Twelve ready-wound bobbins slide onto this sheet's stack from outside, and a rotor turns within it. The stack is 12 mm high; 34 sheets a motor make 170,000 a year.

All from the axis: the rotor is 28.4 mm across and needs at least 0.25 mm of air a side after assembly. The bobbins have windows 4.8 mm wide at the inner end and 4.65 at the outer, and their inner ends rest at radius 15.3, one every 30°. Outside sits a yoke with twelve flats at 24.0, each with a pointed notch 4.6 mm wide that runs out to 25.63. The yoke is heated to 180 °C for assembly, which opens it by about 0.05 mm a side, and must then grip the star without play. Flux alternates at up to 333 Hz, and the motor's peak torque is 1.1 N m.

Bobbins that come from outside need straight teeth with no heads at their outer ends, so all twelve teeth stand on a closed inner ring. They are 4.6 mm wide, which passes the narrow end of the bobbin's window with 0.025 mm a side. At radius 15.3 they widen to 5.7, which gives the bobbin its stop.

The ring between teeth is a compromise. It short-circuits some magnet flux, so it should be thin, but it also bears the shrink fit. I leave about 0.57 mm. Tips and shoulders stand 0.025 beyond their seats in the yoke, which the hot yoke clears. Cold, I estimate 360 MPa in the bridges against 450 MPa yield, to be tested.

The fit also closes the 29 mm bore by about 0.02 a side, leaving 0.28 mm of air. The sheet is 0.35 mm M270-35A for low loss at 333 Hz, stamped in a progressive die, with tips and inner shoulders rounded to 0.3 mm.

The part in build123d (millimetres):

```python
"""Star lamination."""

import math
from build123d import *

SHEET = 0.35
TEETH, BORE_D, TOOTH_W, TOOTH_ROOT, SHOE_W, YOKE_IN, TOOTH_TIP = 12, 29, 4.6, 15.3, 5.7, 24, 25.7
BRIDGE = 0.55
TOOTH_FIT, PUNCH_R = 0.025, 0.3  # a shrink fit: the yoke at 180 C has 0.02 of play a side; cold, the bridges bear 360 MPa of their 450 and the bore closes by 0.02 a side
PITCH = 360 / TEETH


def polar(r, angle):
    return (r * math.cos(math.radians(angle)), r * math.sin(math.radians(angle)))


def turned(point, angle):
    c, s = polar(1, angle)
    return (point[0] * c - point[1] * s, point[0] * s + point[1] * c)


def outline(points):
    """A face through (x, y) or (x, y, corner radius)."""
    with BuildSketch() as sketch:
        Polygon(*[p[:2] for p in points], align=None)
        for radius in {p[2] for p in points if len(p) > 2}:
            fillet([sketch.vertices().sort_by_distance((*p[:2], 0))[0] for p in points if p[2:] == (radius,)], radius)
    return sketch.sketch


def star_points():
    shoe = [(TOOTH_ROOT, SHOE_W / 2, PUNCH_R), (TOOTH_ROOT, TOOTH_W / 2), (YOKE_IN + TOOTH_FIT, TOOTH_W / 2)]
    tooth = [(p[0], -p[1], *p[2:]) for p in shoe] + [(TOOTH_TIP + TOOTH_FIT, 0, PUNCH_R)] + shoe[::-1] + [(*polar(BORE_D / 2 + BRIDGE, PITCH / 2), PUNCH_R)]
    return [(*turned(p, PITCH * k), *p[2:]) for k in range(TEETH) for p in tooth]


with BuildPart() as lamination:
    extrude(outline(star_points()), amount=SHEET, dir=(0, 0, 1))
    Hole(BORE_D / 2)

result = lamination.part
```
